Our drone's foam hatch is 593 mm long and held only near its ends, about 580 mm apart. In fast flight, suction tries to bow it upward. Two equal stiffening pieces, 22 mm either side of the centreline, must prevent this; each takes 12.5 N, spread along its length.

Positions are y aft of the wing's leading edge and z above the ground. On the centreline the hatch's outer surface passes z 145 at y −160, 172 at −60, 195 at 60, 190 at 200 and 172 at 340. Keep about 5 mm of foam above the piece.

Below it lie a 14 mm tube across the fuselage at y 75, z 167, a 12 mm tube at y 200, z 158.5, and the battery. The battery's top, with its strap, is at z 120 from y −190 aft, and its lifting loop reaches z 133 at y −110 to −94. The hatch is lifted off at every battery change. Yearly need: 800.

This is a shallow beam on edge, curved on top and notched below. Laser-cut plywood, 3 mm thick, gives that outline without a tool and glues well into a slot in foam.

The top edge follows the hatch 6 to 8 mm under its crown, from y −188 to 305, which leaves about 5 to 6 mm of foam 22 mm to the side. The lower edge stays as deep as the contents allow: up to 24 mm between battery and front tube, and 1.5 mm clear above both tubes. Ahead it passes over the battery's loop, with about 2 mm to spare.

The front tube's notch is the weak spot, as it lies near mid-span and leaves 12 mm. Bending there is 12.5 N × 580 mm / 8 = 910 N·mm. Over a section modulus of 3 × 12²/6 = 72 mm³ that gives 13 MPa, which plywood carries easily.

CAD program (CadQuery, mm):

```python
"""Hatch spine. Two keep the hatch from bowing under suction. Drawn flat: x and y are the aircraft's y and z"""

import cadquery as cq

PLY = 3
SPINE_TOP = [(-188, 127), (-150, 141), (-60, 165), (0, 180), (30, 186), (60, 188), (150, 186), (200, 183), (250, 178), (305, 170)]
SPINE_FOOT = [(305, 159), (250, 160), (210, 166), (95, 166), (85, 175.5), (65, 175.5), (55, 166), (20, 161), (-60, 146), (-120, 133), (-165, 122), (-188, 122)]

spine = cq.Workplane("XY").polyline(SPINE_TOP + SPINE_FOOT).close().extrude(PLY)

result = spine
```
